- Carries the tensioning pulley of a wire saw, and takes the push of a pneumatic cylinder. It slides sideways but does not turn.
- Datum: the wire's plane, 0; positive toward the cylinder.
- Rear carriage: bore 25 mm from −81 to −25; it alone guides the axle.
- Pulley bearings (25 mm bore) and spacers fill −25 to 25.
- A loose sleeve, 25.2 mm bore, fills 25 to 55. All these must be clamped together.
- The cylinder's end block: bore 25 mm, from 88 to 128, also clamped.
- Cylinder force up to 1.57 kN at 108. The wire balances it at 0, and also pulls 2.67 kN square to it.
- Slurry and water.
- One a saw, 30 a year.

The cylinder pushes well in front of the wire, so the axle is a cantilever from the carriage's mouth. There the push makes 1.57 × 108 = 170 Nm and the wire's square pull 2.67 × 25 = 67 Nm, together 182 Nm. A solid 25 mm section sees 119 MPa of bending, and a clamping pull of 20 kN adds 41 MPa. The load is steady and 304 bears it, with no coating to wear off in the slurry.

It is turned in one piece, 207.5 mm long. A 44 mm collar from 55 to 88 gives both stacks a shoulder: sleeve, bearings and carriage on one side, the end block on the other. It also stiffens the free part.

Both ends are tapped M10. The rear end stops 1 mm inside the carriage and the front end 0.5 mm inside the block, so a screw with a washer clamps the stack and does not bottom on the axle. The long journal is 24.98 mm; the front one is 24.94 mm, for an easy fit.

The model, in FreeCAD:

```python
"""Tension axle."""

import math
import FreeCAD as App
import Part
from FreeCAD import Vector

SLIP = 0.06  # pilots and sliding fits, off the shaft
LEAD = 0.8  # lead-in chamfers
PITCH = {3: 0.5, 4: 0.7, 5: 0.8, 6: 1, 8: 1.25, 10: 1.5, 12: 1.75, 16: 2, 20: 2.5, 24: 3}
SAW_BACK, PLATE_T, SAW_GAP = 270, 12, 50
SAW_FRONT = SAW_BACK + 2 * PLATE_T + SAW_GAP
WIRE_X = SAW_BACK + PLATE_T + SAW_GAP / 2
AXLE_D = 25
SLOT_FRAME_T = 12
RAIL_BLOCK = (77, 44, 30)
CARRIAGE_T = 14
CYLINDER_X = 415


def turn(profile):
    """Revolves a profile of (radius, level) about the axis."""
    points = [Vector(r, 0, level) for r, level in profile]
    face = Part.Face(Part.makePolygon(points + points[:1]))
    return face.revolve(Vector(0, 0, 0), Vector(0, 0, 1), 360)


def tap_drill(d):
    return round(d - PITCH[d] + 0.001, 1)


def tapped(start, end, d):
    inward = math.copysign(1, end - start)
    depth = abs(end - start)
    mouth, direction = Vector(0, 0, start), Vector(0, 0, inward)
    thread = Part.makeCylinder(d / 2, depth, mouth, direction)
    drill = Part.makeCylinder(tap_drill(d) / 2, depth + 2.5 * PITCH[d], mouth, direction)
    return thread.fuse(drill)


def stepped(*steps):
    """A solid shaft's profile from (diameter, from, to), with a lead-in at both ends."""
    side = [(d / 2, level) for d, start, end in steps for level in (start, end)]
    (r0, z0), (r1, z1) = side[0], side[-1]
    return [(0, z0), (r0 - LEAD, z0), (r0, z0 + LEAD), *side[1:-1], (r1, z1 - LEAD), (r1 - LEAD, z1), (0, z1)]


PLATE_OUT, AXLE_R = SAW_FRONT - WIRE_X, AXLE_D / 2 - 0.01
SLIDER_OUT = PLATE_OUT + SLOT_FRAME_T + 6
KNUCKLE_AT = CYLINDER_X - WIRE_X
CARRIAGE_SEAT = -PLATE_OUT - RAIL_BLOCK[2]
CARRIAGE_BACK = CARRIAGE_SEAT - CARRIAGE_T
TENSION_AXLE = stepped(
    (2 * AXLE_R, CARRIAGE_BACK + 1, SLIDER_OUT),
    (44, SLIDER_OUT, KNUCKLE_AT - 20),
    (AXLE_D - SLIP, KNUCKLE_AT - 20, KNUCKLE_AT + 19.5),
)
TENSION_AXLE_CUTS = [
    tapped(CARRIAGE_BACK + 1, CARRIAGE_BACK + 25, 10),
    tapped(KNUCKLE_AT + 19.5, KNUCKLE_AT - 5, 10),
]

result = turn(TENSION_AXLE).cut(TENSION_AXLE_CUTS).removeSplitter()
Part.show(result)
```
